A toothed belt runs along one side of a robot's forearm, and needs a cover that people can touch and wash round.

Datum: where the wrist axis meets the forearm's flat side face; x runs back along the forearm.

- The face has a nose of 48 mm radius about the datum. It widens to 108 mm at x = 95, narrows again from x = 200 and ends at x = 237, 87 mm wide.
- The face has a window from x = 69 to 204, 38 mm to each side of the centre line, and a recess of 31.5 mm radius about the datum, in which eight screw heads stand 2 mm above the face. The gasket runs outside both.
- Nine M3 tapped holes, 5.5 mm deep: (-43.5, 0), (-4, ±43), (74, ±48), (151, ±49.5), (229, ±33).
- A sponge gasket seals the joint, and a steel spacer ring round each screw holds the cover 1 mm off the face.
- Belt, pulleys and shaft end stand up to 8 mm above the face, within 17 mm of the centre line, from x = -14 to 170.
- Stay within 15 mm of the face, as the forearm folds close to the turret. Behind x = 168 the forearm's sides taper, to 2 mm above the face at x = 245.
- IP54, no screw heads standing out, 400 a year.

The cover is a shallow tray with a varying outside, so I sand cast it in A356. Sheet wouldn't give the solid rim and the sloping tail without welding, and 400 a year doesn't pay for a die.

It stands 13 mm above the forearm's face. The wall over the belt is 3.5 mm, so its inside lies 9.5 mm above the face and clears the shaft end by 1.5 mm.

A rim 10.5 mm wide carries gasket and screws, and is milled flat. Each screw sits in an 8 mm notch that is open to the edge, on a 2.5 mm floor. The cutter gets in from the side. Seven cap heads stay below the surface. On the thin tail a cap head would stand about 2 mm proud, so the last two holes are countersunk at 90° to 6.7 mm across, for flat-headed M3 screws. These end level with the notch's floor, 3.5 mm above the forearm's face, where the cover's outside lies at 4.7 mm.

From about x = 180 the outside slopes down with the forearm, to 2.5 mm of thickness at the end. The sides have 1.5° of draft and the outer edge is rounded by 5 mm as far as the tail, whose own edges are only broken by tumbling. The piece is tumbled, then painted.

The part in build123d (millimetres):

```python
"""Belt cover. The origin is the wrist centre, 57 mm inside the brief's datum; y points out of the face."""

import functools
import math
from typing import NamedTuple
from build123d import *

DRAFT = 1.5             # of cast faces that run along the pull
STOCK = 2.5             # on cast faces that are machined
GASKET_SET = 1
PITCH = {3: 0.5, 4: 0.7, 5: 0.8, 6: 1, 8: 1.25, 16: 1.5}        # M16 is a fine thread
TAP_DRILL = {3: 2.5, 4: 3.3, 5: 4.2, 6: 5, 8: 6.8, 16: 14.5}
CLEAR = {3: 3.4, 4: 4.5, 5: 5.5, 6: 6.6}
DRILL_POINT = 140
NOSE_R, FORK_HALF_H, FORK_SHOULDER = 48, 54, 95
FORK_SIDE, COVER_OUT, COVER_EDGE, COVER_WALL, COVER_RIM = 57, 70, 5, 3.5, 10.5
TAPER_FROM, COVER_END, FORK_END = 168, 236, 245
FORK_END_SECTION = (59, 53.5, 24)           # half width, half height, corner
COVER_TRIM = ((198, 54), (COVER_END, 35))
COVER_SCREWS = [(-4, 43), (74, 48), (151, 49.5), (229, 33)]     # and mirrored, and one in the nose
NOTCH_D, NOTCH_FLOOR = 8, 60.5
TAIL_SINK_D = 6.7       # 90 degree countersinks on the thin tail, where a cap head would stand out
FORK_WINDOW = (69, 204, 38)                 # from, to, half height


def tan(angle):
    return math.tan(math.radians(angle))


def polar(r, angle):
    return r * math.cos(math.radians(angle)), r * math.sin(math.radians(angle))


def mirrored(points):
    return [*points, *[(u, -v) for u, v in points[::-1] if v]]


def across_x(x, way=1):
    return Plane((x, 0, 0), (0, 1, 0), (way, 0, 0))


def across_y(y, way=-1, z=0):
    return Plane((0, y, z), (1, 0, 0), (0, way, 0))


def outline(points):
    """A polygon; a third number rounds that corner."""
    with BuildSketch() as shape:
        Polygon(*[p[:2] for p in points], align=None)
        for u, v, r in (p for p in points if len(p) == 3):
            fillet(shape.vertices().sort_by_distance((u, v, 0))[0], r)
    face = shape.face()
    return Sketch([face if face.normal_at().Z > 0 else -face])


def belt_line(*circles):
    """The outline drawn tight round circles (u, v, r), listed anticlockwise."""
    pairs = list(zip(circles, circles[1:] + circles[:1]))
    touch = [math.degrees(math.atan2(b[1] - a[1], b[0] - a[0]) - math.acos((a[2] - b[2]) / math.dist(a[:2], b[:2]))) for a, b in pairs]
    with BuildSketch() as shape:
        with BuildLine():
            for k, (a, b) in enumerate(pairs):
                arc = CenterArc(a[:2], a[2], touch[k - 1], (touch[k] - touch[k - 1]) % 360)
                Line(arc @ 1, Vector(b[:2]) + Vector(polar(b[2], touch[k])))
        make_face()
    return shape.sketch


def oblong(u0, u1, v0, v1, r=0):
    with BuildSketch() as shape:
        with Locations(((u0 + u1) / 2, (v0 + v1) / 2)):
            RectangleRounded(u1 - u0, v1 - v0, r) if r else Rectangle(u1 - u0, v1 - v0)
    return shape.sketch


def slot(a, b, width):
    return belt_line((*a, width / 2), (*b, width / 2))


def prism(sketch, plane, h0, h1, taper=0):
    """The sketch on the plane, drawn out from h0 to h1 along its normal."""
    with BuildPart() as body:
        extrude(plane.offset(h0) * sketch, abs(h1 - h0), dir=plane.z_dir * math.copysign(1, h1 - h0), taper=taper)
    return body.part


def revolved(points, plane=Plane.XY):
    """The section (radius, height), turned about the plane's normal."""
    with BuildPart() as body:
        revolve(Plane(plane.origin, plane.x_dir, -plane.y_dir) * outline(points), Axis(plane.origin, plane.z_dir))
    return body.part


def cut(*tools):
    add(list(tools), mode=Mode.SUBTRACT)


class Holes(NamedTuple):
    """A pattern of holes that enter at a plane, against its normal. Threads are drawn plain."""
    plane: Plane
    points: list
    d: float
    depth: float
    tapped: bool = False
    blind: bool = False

    @property
    def drill_depth(self):
        return self.depth + (2 * PITCH[self.d] if self.tapped and self.blind else 0)

    def seats(self, lift=0):
        return [self.plane.location * Pos(u, v, lift) for u, v in self.points]


def drill(*patterns):
    for holes in (pattern for pattern in patterns if pattern.points):
        r = holes.d / 2
        core = TAP_DRILL[holes.d] / 2 if holes.tapped else r
        bottom = [(0, -holes.depth)]
        if holes.blind:
            bottom = [(core, -holes.depth), (core, -holes.drill_depth)] * holes.tapped + [(0, -holes.drill_depth - core / tan(DRILL_POINT / 2))]
        hole = revolved([(0, 0), (r, 0), (r, -holes.depth), *bottom])
        cut(*[seat * hole for seat in holes.seats()])


def notch(point, way, d, plane, h0, h1):
    """The room for a sunk screw, open toward the cover's edge."""
    return prism(slot(point, tuple(Vector(point) + Vector(way).normalized() * d)[:2], d), plane, h0, h1)


SIDE_SCREWS = [(4.5 - NOSE_R, 0), *mirrored(COVER_SCREWS)]


def fork_outline(inset=0, end=300):
    shoulder = (FORK_SHOULDER, 0, FORK_HALF_H - inset)
    return belt_line((0, 0, NOSE_R - inset), shoulder, (end, 0, FORK_HALF_H - inset), shoulder)


def rounded_section(x, half_w, half_h, r, draft=0):
    if not draft:
        return across_x(x) * oblong(-half_w, half_w, -half_h, half_h, r)
    crest, corner = half_w + (half_h - r) * tan(draft), half_w - r * tan(draft)
    return across_x(x) * outline([(crest, 0), (corner, half_h, r), (-corner, half_h, r), (-crest, 0), (-corner, -half_h, r), (corner, -half_h, r)])


def forearm_taper(inset=0, draft=0):
    """Behind its full width the forearm draws in toward the neck, and its corners round off."""
    full, (w, h, r) = (COVER_OUT + 2 - inset, FORK_HALF_H + 1 - inset, 3), FORK_END_SECTION
    with BuildPart() as body:
        loft([rounded_section(-60, *full, draft), rounded_section(TAPER_FROM, *full, draft), rounded_section(FORK_END, w - inset, h - inset, r - inset, draft)], ruled=True)
    return body.part


COVER_IN = FORK_SIDE + GASKET_SET
COVER_HOLES = Holes(across_y(NOTCH_FLOOR, 1), SIDE_SCREWS, CLEAR[3], NOTCH_FLOOR - COVER_IN)


def cover_hollow():
    with BuildSketch() as shape:
        add(fork_outline(COVER_RIM))
        add(oblong(-60, FORK_WINDOW[1], -60, 60), mode=Mode.INTERSECT)
        fillet(shape.vertices().group_by(Axis.X)[-1], 12)
    return shape.sketch


@functools.cache
def cover_room():
    with BuildPart() as room:
        add(prism(cover_hollow(), across_y(0, 1), COVER_IN - STOCK, COVER_OUT - COVER_WALL, taper=3))
        fillet(room.faces().sort_by(Axis.Y)[-1].edges(), 2.5)
        add(forearm_taper(COVER_WALL + 0.3), mode=Mode.INTERSECT)
    return room.part


@functools.cache
def cover_skin():
    with BuildPart() as cover:
        add(prism(fork_outline(), across_y(0, 1), COVER_IN, COVER_OUT, taper=DRAFT))
        fillet(cover.faces().sort_by(Axis.Y)[-1].edges(), COVER_EDGE)
        add(forearm_taper(), mode=Mode.INTERSECT)
        (x0, z0), (x1, z1) = COVER_TRIM
        add(prism(outline(mirrored([(-60, 60), (x0 - 12, z0 + 6), (x1, z1)])), across_y(0, 1), COVER_IN - 1, 80, taper=DRAFT), mode=Mode.INTERSECT)
    return cover.part


def notch_way(x, z):
    return (-1, 0) if not z else (1, 0) if x > TAPER_FROM else (0, z)


with BuildPart() as cover:
    add(cover_skin())
    cut(cover_room())
    cut(*[notch(p, notch_way(*p), NOTCH_D, across_y(0, 1), NOTCH_FLOOR, 80) for p in SIDE_SCREWS])
    drill(COVER_HOLES)
    tail_sink = revolved([(0, 0), (TAIL_SINK_D / 2, 0), (0, -TAIL_SINK_D / 2)])
    cut(*[seat * tail_sink for seat in COVER_HOLES.seats() if seat.position.X > TAPER_FROM])

result = cover.part
```
